A robot's last joint hangs on this part, which carries a small servo motor behind and its reducer in front. Datum is the wrist housing's front face, 72 × 76 mm, with a 50 mm square mouth, M5 threads at (±29, ±29) and two 4 mm dowels at (0, ±30) that stand out 5 mm. The motor, 40 mm square, hangs back into the mouth by a Ø30 pilot 2.5 mm high and four M3 screws on Ø46 at 45°. The reducer seats 16 mm ahead: Ø70, a Ø48 spigot 2.5 mm long, and eight M3 screws on Ø62 from 22.5°, which reach 5 mm past its seat. Both joints must hold grease in. Bending reaches 42 N m and torque 33 N m. The dowel holes must lie within 0.02 mm, and a zero mark is wanted. 1,000 a year.

Eight M3 screws get only 5 mm of thread, so the part is steel, C45, milled from flat bar and blackened.

It is a 70 mm square plate, 8 mm thick, with a Ø69 boss up to 16 mm. The plate's corners take the M5 screws, whose heads clear the boss by about 2 mm. Bending of 42 N m loads each with 42 / (4 × 0.029) = 360 N, which is little.

One Ø30 bore goes right through and centres the motor; a Ø48 seat, 3 mm deep, centres the reducer. Cutting both about one axis keeps the motor's shaft true to the reducer.

O-ring grooves 1.6 mm deep surround each seat, one from Ø33 and one from Ø51, and squeeze a 2 mm cord by a fifth. Both lie inside their screw circles, so no screw hole can leak.

A reamed hole and a slot, both 5.5 mm deep, take the dowels. With two round holes the part might not go on: with each hole anywhere in a 0.02 mm zone, the spacings in housing and adapter can differ by 0.04 mm, while an H7 hole leaves an m6 dowel 0.008 mm of room at most. So the round hole places the part, and the slot, 5 mm long towards that hole and 4.02 to 4.04 mm wide, only keeps it from turning. A notch in the boss's front edge marks zero.

CAD program (CadQuery, mm):

```python
"""J6 adapter, for the robot's last joint. Its back lies on z = 0, against the wrist housing's front face, and z runs forward to the reducer.
The housing's own features, named TILT, are given in the housing's frame, where that face stands at x = 60."""

import math
import cadquery as cq

PITCH = {3: 0.5, 4: 0.7, 5: 0.8, 6: 1.0, 8: 1.25, 10: 1.5, 12: 1.75}  # ISO 261 coarse
CLEARANCE = {3: 3.4, 4: 4.5, 5: 5.5, 6: 6.6, 8: 9, 10: 11, 12: 13.5, 16: 18}  # ISO 273 medium, but for M16, which has 17.5 there
LEAD = 0.5  # lead-in chamfer of bores and spigots
ZERO_MARK, ZERO_MARK_LENGTH = 2, 5  # diameter and length of a notch that lines up with one on the tool flange when J6 stands at zero


def polar(radius, angle):
    return radius * math.cos(math.radians(angle)), radius * math.sin(math.radians(angle))


def circle(d, count, start=0):
    return [polar(d / 2, start + 360 * k / count) for k in range(count)]


def corners(x, y):
    return [(x, y), (-x, y), (-x, -y), (x, -y)]


SERVO_40_PILOT = 30
SERVO_40_BOLTS = circle(46, 4, 45)
WAVE_6_RIM = 70
WAVE_6_SPIGOT = 48
WAVE_6_BOLTS = circle(62, 8, 22.5)
GROOVE_DEPTH, GROOVE_WIDTH = 1.6, 2.5  # O-rings, squeezed by a fifth
PILOT = 3  # depth of the seat that centres the reducer
ADAPTER_DOWEL = (4, 10)
ADAPTER, ADAPTER_PLATE, ADAPTER_LENGTH, ADAPTER_BOLTS = 70, 8, 16, corners(29, 29)
TILT_DOWELS = circle(60, 2)  # they put J6 on the wrist centre
ADAPTER_TAP = 3
ADAPTER_MOTOR_TAP_DEPTH = 8
ADAPTER_TAP_DEPTH = 7
ADAPTER_DOWEL_DEPTH = ADAPTER_DOWEL[1] / 2 + 0.5
ADAPTER_DOWEL_SLOT = (5, 4.03)  # milled 4.02 to 4.04 wide

BACK = cq.Workplane(cq.Plane(origin=(0, 0, 0), xDir=(1, 0, 0), normal=(0, 0, -1)))
PLATE_FRONT = cq.Workplane("XY", origin=(0, 0, ADAPTER_PLATE))
FRONT = cq.Workplane("XY", origin=(0, 0, ADAPTER_LENGTH))

# Plate and round boss
adapter = (
    cq.Workplane("XY")
    .rect(ADAPTER, ADAPTER)
    .extrude(ADAPTER_PLATE)
    .edges("|Z")
    .fillet(5)
    .union(cq.Workplane("XY").circle(WAVE_6_RIM / 2 - 0.5).extrude(ADAPTER_LENGTH))
)

# Seats of the motor and the reducer, with their lead-ins
motor_r, seat_r = SERVO_40_PILOT / 2, WAVE_6_SPIGOT / 2
bores = (
    cq.Workplane("XZ")
    .polyline([
        (0, 0),
        (motor_r + LEAD, 0),
        (motor_r, LEAD),
        (motor_r, ADAPTER_LENGTH - PILOT),
        (seat_r, ADAPTER_LENGTH - PILOT),
        (seat_r, ADAPTER_LENGTH - LEAD),
        (seat_r + LEAD, ADAPTER_LENGTH),
        (0, ADAPTER_LENGTH),
    ])
    .close()
    .revolve(360, (0, 0), (0, 1))
)
adapter = adapter.cut(bores)

# O-ring grooves
for face, seat in ((BACK, SERVO_40_PILOT), (FRONT, WAVE_6_SPIGOT)):
    inside = seat + 3
    adapter = (
        adapter.copyWorkplane(face)
        .circle(inside / 2 + GROOVE_WIDTH)
        .circle(inside / 2)
        .cutBlind(-GROOVE_DEPTH)
    )

# Back: dowel slot, dowel hole and motor taps; the tap drill goes three pitches further
tap_drill = ADAPTER_TAP - PITCH[ADAPTER_TAP]
tap_run_out = 3 * PITCH[ADAPTER_TAP]
adapter = (
    adapter.copyWorkplane(BACK)
    .pushPoints([TILT_DOWELS[1][::-1]])
    .slot2D(*ADAPTER_DOWEL_SLOT, 90)
    .cutBlind(-ADAPTER_DOWEL_DEPTH)
    .copyWorkplane(BACK)
    .pushPoints([TILT_DOWELS[0][::-1]])
    .hole(ADAPTER_DOWEL[0], ADAPTER_DOWEL_DEPTH)
    .copyWorkplane(BACK)
    .pushPoints(SERVO_40_BOLTS)
    .cboreHole(tap_drill, ADAPTER_TAP, ADAPTER_MOTOR_TAP_DEPTH, ADAPTER_MOTOR_TAP_DEPTH + tap_run_out)
)

# Front: reducer taps, mounting holes and zero mark
adapter = (
    adapter.copyWorkplane(FRONT)
    .pushPoints(WAVE_6_BOLTS)
    .cboreHole(tap_drill, ADAPTER_TAP, ADAPTER_TAP_DEPTH, ADAPTER_TAP_DEPTH + tap_run_out)
    .copyWorkplane(PLATE_FRONT)
    .pushPoints(ADAPTER_BOLTS)
    .hole(CLEARANCE[5], ADAPTER_PLATE)
    .copyWorkplane(FRONT)
    .pushPoints([polar((WAVE_6_RIM - 1) / 2, 180)])
    .hole(ZERO_MARK, ZERO_MARK_LENGTH)
)

result = adapter
```
